Three small servo motors drive a robot's wrist through toothed belts. This pulley goes on each motor, and on one driven shaft.

- Belt: HTD 5M, 9 mm wide. The ratios need 20 teeth.
- Shaft: 8 mm, with 11 mm of length for the pulley. A round-ended 3 × 3 × 8 mm key stands 1.2 mm above the shaft, near the middle of that length.
- On the driven shaft the pulley sits the other way round. Each belt's other pulley stops the belt on the opposite side.
- Torque up to 0.9 N m, reversing, at up to 4,500 rpm.
- It must not creep along the shaft, and must come off with a hexagon key.
- Enclosed, with some belt dust.
- Four in each robot: 2,400 a year.

At 0.9 N m the key presses on the hub with 0.9 / 0.004 = 225 N, or 225 / (1.2 × 5) = 38 MPa on the key's straight length. That is little for 6061-T6, and a light pulley costs the motor less torque when it reverses. The blank is turned, the teeth are milled and the keyway is broached.

The pulley fills the 11 mm of shaft. One flange, 1 mm thick and 36 mm across, leaves 10 mm of teeth for the 9 mm belt. A second flange isn't needed, because the belt's other pulley guards that side, and the belt can be slipped on from the open end.

The keyway is 3 mm wide and clears the key's top by 0.2 mm. An M3 set screw holds the pulley along the shaft. It enters through the root of a tooth gap, where its 3.1 mm mouth stays narrower than the gap and clear of the belt.

The part in CadQuery (millimetres):

```python
"""Small pulley."""

import math
import cadquery as cq

SHAFT_R = 4
WRIST_KEY = 3
KEYWAY_UP = 1.4
BELT_PITCH = 5
SMALL = 20
PULLEY_W = 11
GROOVE_R, GROOVE_DEEP, GROOVE_FLANK, TOOTH_TIP_R = 1.6, 2.2, 6, 0.45  # HTD 5M


def pitch_radius(teeth):
    return teeth * BELT_PITCH / (2 * math.pi)


def tip_radius(teeth):
    return round(pitch_radius(teeth) - 0.57, 2)


def tangents(circles):
    """For each circle (x, y, r) of an anticlockwise outline: where the outline meets it, its middle, and where it leaves. r < 0 is a hollow corner."""
    normals = [math.atan2(b[1] - a[1], b[0] - a[0]) - math.acos((a[2] - b[2]) / math.dist(a[:2], b[:2])) for a, b in zip(circles, circles[1:] + circles[:1])]
    arcs = []
    for (x, y, r), before, after in zip(circles, normals[-1:] + normals, normals):
        turn = (after - before) % math.tau - (math.tau if r < 0 else 0)
        arcs.append([(x + r * math.cos(a), y + r * math.sin(a)) for a in (before, before + turn / 2, after)])
    return arcs


def outline(circles):
    """The arcs and tangents round those circles."""
    arcs = tangents(circles)
    wire = cq.Workplane("XY").moveTo(*arcs[-1][2])
    for start, middle, end in arcs:
        wire = wire.lineTo(*start).threePointArc(middle, end)
    return wire.close()


PULLEY_SCREW = 6


def groove(teeth, angle=0):
    """The circles of one groove: a round root, and flanks that open toward two rounded tips."""
    root, tip, flank = tip_radius(teeth) - GROOVE_DEEP + GROOVE_R, tip_radius(teeth) - TOOTH_TIP_R, math.radians(GROOVE_FLANK)
    half = flank + math.asin((GROOVE_R + TOOTH_TIP_R - root * math.sin(flank)) / tip)
    return [(far * math.cos(angle + a), far * math.sin(angle + a), r) for far, a, r in ((tip, -half, TOOTH_TIP_R), (root, 0, -GROOVE_R), (tip, half, TOOTH_TIP_R))]


def set_screw(teeth):
    """The key drives; a set screw in the root of a groove, narrower than the groove, holds the pulley along its shaft."""
    root = tip_radius(teeth) - GROOVE_DEEP
    mouth = cq.Workplane("XZ", origin=(0, root, PULLEY_SCREW))
    thread = mouth.circle(3 / 2).extrude(root)
    counterbore = mouth.circle(3.1 / 2).extrude(-(GROOVE_DEEP + 0.5))
    return thread.union(counterbore)


def pulley(teeth, bore):
    flange = cq.Workplane("XY").circle(round(tip_radius(teeth) + 2.2)).extrude(1)
    keyway = cq.Workplane("XY").rect(bore + KEYWAY_UP, WRIST_KEY, centered=(False, True)).extrude(PULLEY_W)
    return (
        outline([circle for k in range(teeth) for circle in groove(teeth, math.tau * k / teeth)])
        .extrude(PULLEY_W)
        .union(flange)
        .cut(cq.Workplane("XY").circle(bore).extrude(PULLEY_W))
        .cut(keyway)
        .cut(set_screw(teeth))
    )


result = pulley(SMALL, SHAFT_R)
```
